Three plungers of a washer pump are pushed in turn by a tilted thrust bearing. This part turns with the shaft and holds that bearing at its angle. Datum y = 0 is the face where the rear thrust bearing supports the part; +y points to the plungers.

- Shaft: 12 mm up to y = 2.5, coned to 10.03 mm at y = 5, then straight to y = 14.5. It drives with 4.2 N·m at 3,500 rpm.
- Rear bearing washer: 25 mm bore, 42 mm outside, 3.75 mm thick, below y = 0.
- A fixed boss, 20.5 mm across, reaches up to y = 1.9 round the shaft.
- Front bearing washer: same size, tilted 7.5°. Its back crosses the axis at y = 5.6, and its centre lies 4.3 mm up the slope from there.
- Up to two plungers press at once, 2.1 kN each; at proof, with the pump at rest, all three press with 2.5 kN each.
- The housing leaves 47.5 mm across at y = 0, widening to 53.7 mm at y = 9. Oil bath.
- 100,000 a year.

The load is mostly compression between two bearing washers, so sintered steel is strong enough, and pressing gives nearly the whole form without chips. Only the bore and the two bearing seats are machined, the sloping one with the part held at an angle.

The disc is 44 mm across. The front bearing sits 4.3 mm off centre, so its ball track reaches 16.75 + 4.3 = 21.1 mm from the axis, still over the disc. The washer's outer edge overhangs on the high side, where no balls run. The disc thins to 2.7 mm at its low edge.

Spigots of 25 mm centre both washers. The rear one is a ring 2.5 mm deep round a 22 mm recess, which lets the fixed boss reach inside and saves length. A slim hub, 16 mm tapering to 15 mm, rises inside the front bearing and lengthens the 10 mm press bore to 9.5 mm. The cone below it seats on the shaft.

CAD program (CadQuery, mm):

```python
"""Wobble plate. z runs along the brief's +y, and its datum y = 0 lies at z = 32.5."""

from math import radians, tan
import cadquery as cq

THRUST_Y = 21.5
JOURNAL_D, JOURNAL_END, END_D, KNURL, SHAFT_END = 12, 35, 10, (37.5, 41), 47
THRUST_BORE = 25
THRUST_H = 11
TILT, RACE_Y, FOOT_R = 7.5, 49.2, 22  # slope of the race that the plungers ride on, where it crosses the axis, and the radius of their feet
PLATE_D, PLATE_Y, PLATE_TOP, PLATE_RING_D, PLATE_RING_H = 44, THRUST_Y + THRUST_H, 43, 22, 2.5
PLATE_RECESS, PLATE_HUB = [(PLATE_RING_D, PLATE_Y - PLATE_RING_H), (PLATE_RING_D, JOURNAL_END)], [(16, PLATE_TOP), (15, SHAFT_END)]
PLATE_BORE = [(JOURNAL_D, JOURNAL_END), (END_D, KNURL[0]), (END_D, SHAFT_END + 0.5)]
RACE = (
    cq.Location((0, 0, RACE_Y))
    * cq.Location((0, 0, 0), (0, 1, 0), TILT)
    * cq.Location((-FOOT_R * tan(radians(TILT)), 0, 0))
)  # set over, so that the feet bear on its ball track
SLOPE = cq.Plane(RACE * cq.Location((0, 0, -THRUST_H)))


def turned(outline):
    """A body of revolution about z."""
    points = [(0, outline[0][1]), *[(d / 2, z) for d, z in outline], (0, outline[-1][1])]
    return cq.Workplane("XZ").polyline(points).close().revolve(360, (0, 0), (0, 1))


above_slope = cq.Workplane(SLOPE).rect(3 * PLATE_D, 3 * PLATE_D).extrude(PLATE_D)
above_top = cq.Workplane("XY", origin=(0, 0, PLATE_TOP)).rect(3 * PLATE_D, 3 * PLATE_D).extrude(PLATE_D)
boss = cq.Workplane(SLOPE).workplane(offset=-1).circle(THRUST_BORE / 2).extrude(THRUST_H + 1)

plate = (
    cq.Workplane("XY", origin=(0, 0, PLATE_Y))
    .circle(PLATE_D / 2)
    .extrude(PLATE_TOP - PLATE_Y)
    .cut(above_slope)
    .union(boss)
    .cut(above_top)
    .union(turned([(THRUST_BORE, PLATE_Y - PLATE_RING_H), (THRUST_BORE, PLATE_Y)]))
    .union(turned(PLATE_HUB))
    .cut(turned(PLATE_RECESS + PLATE_BORE))
)

result = plate
```
